- First gear after the motor in all four gearboxes of a toy excavator. One gear must serve three different layouts.
- Datum: gear axis and lower end face, in mm.
- Driven by an acetal single-start worm, module 0.5, pitch radius 2.5, whose axis passes 7.5 from the gear's axis at height 8.9. Reduction 20:1.
- Drives module 0.5 wheels, each 2.5 wide: 30 teeth at 10.0 centres, from height 0 or 1.2; or 36 teeth at 11.5 centres, from height 4.4. Those wheels have a profile shift of −0.3.
- Turns on a fixed 2 mm steel pin, between bosses 10.7 apart.
- 500 rpm; 0.013 N m at most; greased once.
- 400,000 a year.

Three layouts put the next wheel at heights from 0 to 6.9 mm. A single pinion 7.4 mm long covers them all, so one mould supplies every gearbox. Above it sits the 20-tooth wheel, 3 mm wide and centred on the worm at 8.9 mm. The whole gear is 10.4 mm long and has 0.3 mm of end play.

The pinion has 10 teeth with a shift of +0.3, which reduces undercut and matches the wheels' −0.3, so centres stay standard. Its load is 0.013 / 0.0025 = 5.2 N. About 0.9 mm of material remains between tooth root and bore.

I mould it in PA6, which wears well against an acetal worm. The wheel's teeth are straight, so it draws from the mould without turning. The worm's lead angle is only about 6°. The bore is 2.12 mm at its waist and opens slightly to both ends, because it is cored from both sides.

The model, in FreeCAD:

```python
"""Worm gear."""

import math
import FreeCAD as App
import Part
from FreeCAD import Vector


def polar(length, angle):
    return Vector(length * math.cos(math.radians(angle)), length * math.sin(math.radians(angle)), 0)


FINE_DRAFT = 0.6
WORM_WHEEL, FIRST_PINION = (0.5, 20, 0), (0.5, 10, 0.3)
BACKLASH = 0.1  # modules off each tooth
GEAR_BORE = 2.12
WORM_GEAR_H = 10.4


def bore(part, d, start, end):
    """A through hole cored from both ends, d across at its waist."""
    middle = (start + end) / 2
    for mouth in (start, end):
        depth = abs(mouth - middle)
        mouth_radius = d / 2 + depth * math.tan(math.radians(FINE_DRAFT))
        way = Vector(0, 0, math.copysign(1, mouth - middle))
        part = part.cut(Part.makeCone(d / 2, mouth_radius, depth, Vector(0, 0, middle), way))
    return part


def teeth(gear):
    """An involute spur gear, 20 degrees, with a tooth on +x."""
    module, count, shift = gear
    pressure, pitch = math.radians(20), module * count / 2
    base, root, tip = pitch * math.cos(pressure), pitch + module * (shift - 1.25), pitch + module * (shift + 1)
    start = max(base, root)
    middle = (start + tip) / 2

    def flank(radius, side, tooth):
        roll = math.acos(base / max(radius, base))
        half = (math.pi / 2 + 2 * shift * math.tan(pressure) - BACKLASH) / count + math.tan(pressure) - pressure - math.tan(roll) + roll
        return polar(radius, 360 * tooth / count + side * math.degrees(half))

    edges = []
    for tooth in range(count):
        if start > root:
            edges.append(Part.LineSegment(flank(root, -1, tooth), flank(start, -1, tooth)).toShape())
        edges.append(Part.Arc(*[flank(r, -1, tooth) for r in (start, middle, tip)]).toShape())
        edges.append(Part.LineSegment(flank(tip, -1, tooth), flank(tip, 1, tooth)).toShape())
        edges.append(Part.Arc(*[flank(r, 1, tooth) for r in (tip, middle, start)]).toShape())
        if start > root:
            edges.append(Part.LineSegment(flank(start, 1, tooth), flank(root, 1, tooth)).toShape())
        edges.append(Part.LineSegment(flank(root, 1, tooth), flank(root, -1, (tooth + 1) % count)).toShape())
    return Part.Face(Part.Wire(edges))


lower = FIRST_PINION
step = WORM_GEAR_H - 3
upper = WORM_WHEEL
height = WORM_GEAR_H

pinion = teeth(lower).extrude(Vector(0, 0, step))
wheel = teeth(upper).extrude(Vector(0, 0, height - step)).translated(Vector(0, 0, step))
gear = pinion.fuse(wheel).removeSplitter()
gear = bore(gear, GEAR_BORE, 0, height)

result = gear
Part.show(result)
```
